A small gear motor turns the chute of our snow blower through a toothed ring, and we need the gear on the motor's shaft. The ring has 48 teeth of module 3, 20° pressure angle and a profile shift of -0.3. The shafts are 90 mm apart and the ratio is 4 to 1.

Heights are from the plate below. The ring's teeth lie between 4 and 10 mm. The motor's shaft points down, from the motor's boss at 20 mm to its tip at 5 mm. It is 6 mm thick with a flat 2.5 mm from its centre.

The gear carries up to 3 N m at about 15 rpm, in the open, with snow and ice about. 120 a year. It should come off with a hand tool.

Four to one on 48 teeth means 12 teeth, few enough for the hob to undercut their roots. A profile shift of +0.3 prevents that; the limit for 12 teeth is (17 - 12) / 17 = 0.29. It also cancels the ring's -0.3, so the centres stay at 90 mm. I thin the teeth by 0.3 mm for backlash, because ice and a welded ring don't suit a tight mesh.

The teeth are 8 mm wide against the ring's 6, so 1 mm of error in height either way does no harm. At 3 N m the tooth force is 3 / 0.018 = 167 N, which is light for C45. The blank is turned from bar, hobbed, then zinc plated.

A 16 mm hub brings the length to 16.5 mm, which ends 0.5 mm below the motor's boss. It has 5 mm of wall for an M4 set screw, placed 12 mm above the gear's lower face, where it bears on the shaft's flat.

CAD program (FreeCAD, mm):

```python
"""Pinion. Its lower face is at z = 0, which is 3 mm above the plate; z points up."""

import math
import FreeCAD as App
import Part
from FreeCAD import Vector

LEAD_IN = 0.5
MODULE = 3
PINION_TEETH = 12
SHIFT = 0.3
BACKLASH = 0.3
PINION_T, PINION_HUB_D, PINION_L, PINION_BORE, PINION_SCREW_Z = 8, 16, 16.5, 6, 12


def polar(radius, degrees):
    return Vector(radius * math.cos(math.radians(degrees)), radius * math.sin(math.radians(degrees)), 0)


def gear(teeth, shift):
    """Involute teeth of 20 degrees; one points along +x."""
    pitch_r, angle = MODULE * teeth / 2, math.radians(20)
    base, root, tip = pitch_r * math.cos(angle), pitch_r + MODULE * (shift - 1.25), pitch_r + MODULE * (shift + 1)
    involute = lambda a: math.tan(a) - a
    half = lambda r: math.degrees((MODULE * (math.pi / 2 + 2 * shift * math.tan(angle)) - BACKLASH) / (2 * pitch_r) + involute(angle) - involute(math.acos(min(base / r, 1))))
    foot = max(base, root + MODULE / 4)
    toe = half(foot) + math.degrees(MODULE / 10 / root)
    flank = (foot, (foot + tip) / 2, tip)
    pitch = 360 / teeth
    edges = []
    for i in range(teeth):
        mid = i * pitch
        rising = [polar(r, mid - half(r)) for r in flank]
        falling = [polar(r, mid + half(r)) for r in reversed(flank)]
        edges += [
            Part.LineSegment(polar(root, mid - toe), rising[0]).toShape(),
            Part.Arc(*rising).toShape(),
            Part.Arc(rising[-1], polar(tip, mid), falling[0]).toShape(),
            Part.Arc(*falling).toShape(),
            Part.LineSegment(falling[-1], polar(root, mid + toe)).toShape(),
            # root circle up to the next tooth
            Part.Arc(polar(root, mid + toe), polar(root, mid + pitch / 2), polar(root, mid + pitch - toe)).toShape(),
        ]
    return Part.Face(Part.Wire(edges))


r = PINION_BORE / 2
pinion = gear(PINION_TEETH, SHIFT).extrude(Vector(0, 0, PINION_T))
pinion = pinion.fuse(Part.makeCylinder(PINION_HUB_D / 2, PINION_L)).removeSplitter()
pinion = pinion.cut(Part.makeCylinder(r, PINION_L))
pinion = pinion.cut(Part.makeCone(r, r + LEAD_IN, LEAD_IN, Vector(0, 0, PINION_L - LEAD_IN)))
pinion = pinion.cut(Part.makeCylinder(4 / 2, PINION_HUB_D, Vector(0, 0, PINION_SCREW_Z), Vector(-1, 0, 0)))  # M4 set screw

result = pinion
Part.show(result)
```
